Two places on the elbow of a robot arm hold a 39 mm cable conduit, and each needs a plate between the casting and the bought clamp: 800 plates a year.

The casting offers a flat bed, 81 mm long across the conduit and as little as 27 wide along it, with two M6 threads 62 apart and 12 deep. The clamp is 16 wide and 76 long, with feet 2 mm thick on the same two screws, M6 x 16. The conduit should rest on more than the clamp's own width. It tugs with up to 200 N as the arm moves. The plate is in the open, with oil and coolant about.

A plain rectangle with two holes is enough, laser cut from mild steel, deburred and painted against coolant.

The screws set the thickness. Of their 16 mm, the clamp's foot takes 2 and a 4 mm plate another 4. That leaves 10 mm in a thread 12 deep: a full grip, and the screw can't bottom.

The plate is 40 mm along the conduit, so the conduit rests on two and a half times the clamp's width. On the narrow bed it overhangs by 6.5 mm a side. If all 200 N came on one edge, the stress would be 200 x 6.5 / (80 x 4² / 6) = 6 MPa. Across the conduit it is 80 mm long, which covers the clamp's 76 and stays on the bed. Holes of 6.6 mm clear the M6 screws, and the corners are rounded to 6 mm.

CAD program (CadQuery, mm):

```python
"""Clamp plate."""

import cadquery as cq

CLEAR = {3: 3.4, 4: 4.5, 5: 5.5, 6: 6.6, 8: 9, 10: 11, 12: 13.5, 16: 17.5, 20: 22}
CLAMP_PLATE_T = 4
CLAMP_PITCH = 62

result = (
    cq.Workplane("XY")
    .rect(40, CLAMP_PITCH + 18)
    .extrude(CLAMP_PLATE_T)
    .edges("|Z")
    .fillet(6)
    .pushPoints([(0, CLAMP_PITCH / 2), (0, -CLAMP_PITCH / 2)])
    .circle(CLEAR[6] / 2)
    .cutThruAll()
)
```
